This part closes a diaphragm valve's back chamber and carries the pilot seat. Datum: main axis on the housing's deck, z up.

- Diaphragm, from below: bead 16 mm outside, 1.1 wide, 2.5 high, on a ledge at z -6.5; squeeze it to 2.0. Its thin fold needs backing when lifted. Its 8 mm stiffener tops out at z -1 when shut and must stop after 1 mm.
- Pilot axis, y -11: a rubber pad shuts at z 2.0. Below, a 2 x 1 O-ring leads to the outlet. Above, an 11 x 1.5 O-ring seals a 15 mm tube flange, 0.15 thick, under a steel plate at z 2.7.
- Screws: 2.2 mm at (±9.7, ±3.8), M2 at (±5.2, -18.5).
- Room: x ±12.4, y -21.4 to 10.4, less 4.5 mm corner bosses and two staked tabs, which hang from the steel plate to z 1.9 at x ±8.8 to ±10.4, y -13.7 to -8.3.

The pilot must pass three times the 0.4 mm bleed. Coil pull 1.1 N, spring 0.3 N. Supply 0.6, proof 0.9 MPa, -10 to 50 °C; 20,000 yearly.

One moulding can clamp the diaphragm, stop its lift and form the pilot seat, so the heights between them come from one tool. I use PBT-GF30 for its stiffness and steady size.

A ring reaches down from the plate. Its lower face presses the bead to 2 mm, a lip inside keeps the bead from creeping inward, and the face next to it backs the lifted fold. The ring's bore, about 8.3 mm, guides the 8 mm stiffener until it meets the roof at z 0.

The pilot hole is 0.7 mm: 0.385 mm² against the bleed's 0.126 mm², about three times. Its seat has a 1 mm land, where 0.6 MPa gives 0.785 × 0.6 = 0.47 N. With the 0.3 N spring that stays below the coil's 1.1 N.

A 1.2 mm groove in the ring and a 1.6 mm hole carry air from the back chamber to the pilot. The pilot recess is 13.8 mm wide and grips the 14 mm O-ring, which is squeezed from 1.5 to 1.15 mm.

The part in build123d (millimetres):

```python
"""Chamber plate. Its z is 0 on the deck, but its main axis stands at y 5.5; DECK, SEAT_Z, FLUX_Z, GUIDE_Z and ARMATURE_Z count from the housing's foot, BACKING_Z from SEAT_Z."""

from math import radians, tan
from build123d import *

ST_CLEAR = 2.5
BOSS_D = 4.4
DRAFT = 0.5
ROUND = 0.4
DECK = 19
MAIN_Y, PILOT_Y = 5.5, -5.5
RIM_D = 16
SEAT_Z = 12.5
RIM_H = 2
POPPET_D = 8
VENT_W = 1.2
KEEPER_D, KEEPER_W, BACKING_Z, BACKING_R = 12.6, 0.5, 2.4, 0.7  # the lip inside the bead, and the face over the fold
PLATE_T, GLAND = 2.7, 1.15  # the gland squeezes a 1.5 cord by 23 %
PILOT_D, PILOT_LAND_D, PILOT_SEAT_H, DRAIN_D = 0.7, 1, 0.6, 1.6
PILOT_ROOM_D, TRANSFER_D, TRANSFER_Y = 13.8, 1.6, -1  # the room grips the 11 x 1.5 O-ring
PILOT_SCREW_X = 9.7
PILOT_SCREW_Y = 3.8
PILOT_SCREWS = [(i * PILOT_SCREW_X, MAIN_Y + j * PILOT_SCREW_Y) for j in (-1, 1) for i in (-1, 1)]
FLANGE_SCREWS = [(-5.2, -13), (5.2, -13)]
M2_CLEAR = 2.2
GUIDE_WALL = 0.15
GUIDE_FLANGE = 15
FLUX_Z = DECK + PLATE_T
GUIDE_Z = FLUX_Z - GUIDE_WALL
ARMATURE_Z = GUIDE_Z - GLAND + PILOT_SEAT_H
PLAY = 0.3
SLOPE = tan(radians(DRAFT))
UP = (Align.CENTER, Align.CENTER, Align.MIN)
DOWN = (Align.CENTER, Align.CENTER, Align.MAX)


def drafted(sketch, root, tip, rounded=False):
    """A sketch drawn at the level root and extruded, narrowing, to the level tip."""
    with BuildPart() as solid:
        base = Plane((0, 0, root), z_dir=(0, 0, tip - root))
        extrude(Pos(0, 0, root) * sketch, abs(tip - root), base.z_dir)
        draft(solid.faces().filter_by(Axis.Z, reverse=True), base, DRAFT)
        if rounded:
            fillet(solid.edges().group_by(Axis(base.origin, base.z_dir))[-1], ROUND)
    return solid.part


clamp, backing = SEAT_Z + RIM_H - DECK, SEAT_Z + BACKING_Z - DECK
bore, keeper, outer, knee = (POPPET_D + PLAY) / 2, KEEPER_D / 2, RIM_D / 2 - 0.1, backing - BACKING_R
vent = Pos(0, 1) * Rectangle(VENT_W, 2 * (1.1 + KEEPER_W))
with BuildPart() as plate:
    with BuildSketch():
        with Locations((0, (MAIN_Y + PILOT_Y) / 2)):
            SlotCenterToCenter(MAIN_Y - PILOT_Y, RIM_D + 1, rotation=90)
        for x, y in (PILOT_SCREWS + FLANGE_SCREWS)[1::2]:
            SlotCenterPoint((0, y), (x, y), BOSS_D - 0.2)
    extrude(amount=PLATE_T)
    with BuildSketch(Plane.XZ.offset(-MAIN_Y)):  # this ring clamps and keeps the bead, backs the lifted fold and guides the stiffener
        with BuildLine():
            Polyline((keeper - BACKING_R, backing), (bore, backing), (bore + backing * SLOPE, 0), (outer - clamp * SLOPE, 0),
                     (outer, clamp), (keeper + KEEPER_W, clamp), (keeper + KEEPER_W, knee))
            TangentArc((keeper + KEEPER_W, knee), (keeper, knee), tangent=(0, -1))
            TangentArc((keeper, knee), (keeper - BACKING_R, backing), tangent=(0, 1))
        make_face()
    revolve(axis=Axis((0, MAIN_Y, 0), (0, 0, 1)))
    with Locations((0, MAIN_Y - keeper)):  # a groove and a hole join the back chamber to the pilot
        add(drafted(vent, clamp - 1, 0), mode=Mode.SUBTRACT)
    with Locations((0, TRANSFER_Y, PLATE_T)):
        Hole(TRANSFER_D / 2, PLATE_T)
    with Locations((0, PILOT_Y, PLATE_T)):  # the guide tube's flange lies in the step, on the O-ring
        CounterBoreHole(PILOT_ROOM_D / 2, GUIDE_FLANGE / 2 + 0.05, GUIDE_WALL, GUIDE_WALL + GLAND)
    with Locations((0, PILOT_Y, ARMATURE_Z - DECK)):
        Cone(1.6, PILOT_LAND_D / 2, PILOT_SEAT_H, align=DOWN)
    with Locations((0, PILOT_Y)):
        Cylinder(DRAIN_D / 2, 0.6, align=UP, mode=Mode.SUBTRACT)
        Hole(PILOT_D / 2)
    for screws, d in ((PILOT_SCREWS, ST_CLEAR), (FLANGE_SCREWS, M2_CLEAR)):
        with Locations(*screws):
            Hole(d / 2)

result = plate.part
```
